Wanted: the back and the lamp-end wall of a robot's control cabinet, 487 mm long and 250 deep. Another piece forms the front and the other end. Heights are from the bottom edge; the roof rests on the walls at 498.

On the back:
- a snap-in filter fan for a 68 mm square cut-out, centred 407 from the lamp end and 350 high;
- a hand-held stop-button unit of about 0.4 kg that hangs by its own magnets, near the lamp end.

On the lamp end, sideways from the middle:
- two signal lamps at ±80, 397 high, each with a lead and two M4 screws 70 above and below;
- a cable entry at 0, 37 high, for a 116 × 50 opening with 16 mm corners and M4 screws at ±72, 15 above and below;
- a spare 25 mm entry, 92 toward the front, 30 high.

A door catch inside is carried by this end wall, 25 mm off it, and loads it with 40 N parallel to its face. IP32, dry hall, 200 a year.

The magnets decide the material: the wall has to be steel. I use 2 mm DC01, laser-cut with all its openings and folded once, so that back and lamp end are one piece with no weld at that corner. It is welded to the other walls, floor and roof, then powder-coated.

The back is 487 long. The end wall is 248 deep, so it stops behind the front sheet and leaves that face unbroken. Both are 498 high.

Each opening is the cut-out that its fitting asks for: 68 square for the fan, 116 × 50 for the cable entry, 25 for the spare one. The fittings close them, which keeps the IP rating. The lamps need a 12 mm hole for the lead and 4.5 mm holes for their screws. The cable entry is low, so a lead hangs down from it and water drips off outside. The catch's 40 N is little for a sheet held on all four edges.

CAD program (OpenSCAD, mm):

```openscad
/* Control back, in the whole robot's coordinates: its bottom edge lies at z = 130, its lamp end at x = -694,
   and the middle of the cabinet's 250 depth at y = 0, with the front toward -y. */

$fn = 96;

CLEAR_4 = 4.5;  // ISO 273
DECK_Z = 130;
SHEET = 2;
eps = 0.5;

// Cabinet
x0 = -694;
x1 = -207;
half = 125;
top = 630;

LAMP_Y = 80;
LAMP_Z = 527;
LAMP_SCREW = 70;
FAN_AT = [-287, 480];
FAN_HOLE = 68;
LEAD_SLOT_SIZE = [116, 50, 16];
LEAD_PLATE_SCREWS = [72, 15];
LEAD_SLOT = [0, 167];
BLIND_PLUG = [-92, 160];

// The area behind the bend, set in from the outer faces, with the bend's corner rounded.
module bend_area(inset, r, over = 0) {
    hull() {
        translate([x0 + inset + r, half - inset - r]) circle(r);
        polygon([
            [x1 + over, half - inset],
            [x1 + over, SHEET - half - over],
            [x0 + inset, SHEET - half - over]
        ]);
    }
}

// The bent sheet, before its openings.
module folded() {
    translate([0, 0, DECK_Z])
        linear_extrude(top - SHEET - DECK_Z)
            difference() {
                bend_area(0, 2 * SHEET);
                bend_area(SHEET, SHEET, eps);
            }
}

module on_back(x, z) {
    translate([x, half, z]) rotate([90, 0, 180]) children();
}

module on_left(y, z) {
    translate([x0, y, z]) rotate([90, 0, -90]) children();
}

module pierce(d) {
    translate([0, 0, -SHEET - eps]) cylinder(d = d, h = SHEET + 2 * eps);
}

// A rectangular opening with corner radius r.
module window(w, h, r = 1) {
    translate([0, 0, -SHEET - eps])
        linear_extrude(SHEET + 2 * eps)
            offset(r) square([w - 2 * r, h - 2 * r], center = true);
}

difference() {
    folded();

    on_back(FAN_AT[0], FAN_AT[1]) window(FAN_HOLE, FAN_HOLE);

    on_left(LEAD_SLOT[0], LEAD_SLOT[1]) {
        window(LEAD_SLOT_SIZE[0], LEAD_SLOT_SIZE[1], LEAD_SLOT_SIZE[2]);
        for (i = [-1, 1], k = [-1, 1])
            translate([i * LEAD_PLATE_SCREWS[0], k * LEAD_PLATE_SCREWS[1], 0])
                pierce(CLEAR_4);
    }

    on_left(BLIND_PLUG[0], BLIND_PLUG[1]) pierce(25);

    // Lamps and their screws
    for (side = [-1, 1])
        on_left(side * LAMP_Y, LAMP_Z) {
            pierce(12);
            for (k = [-1, 1])
                translate([0, k * LAMP_SCREW, 0]) pierce(CLEAR_4);
        }
}
```
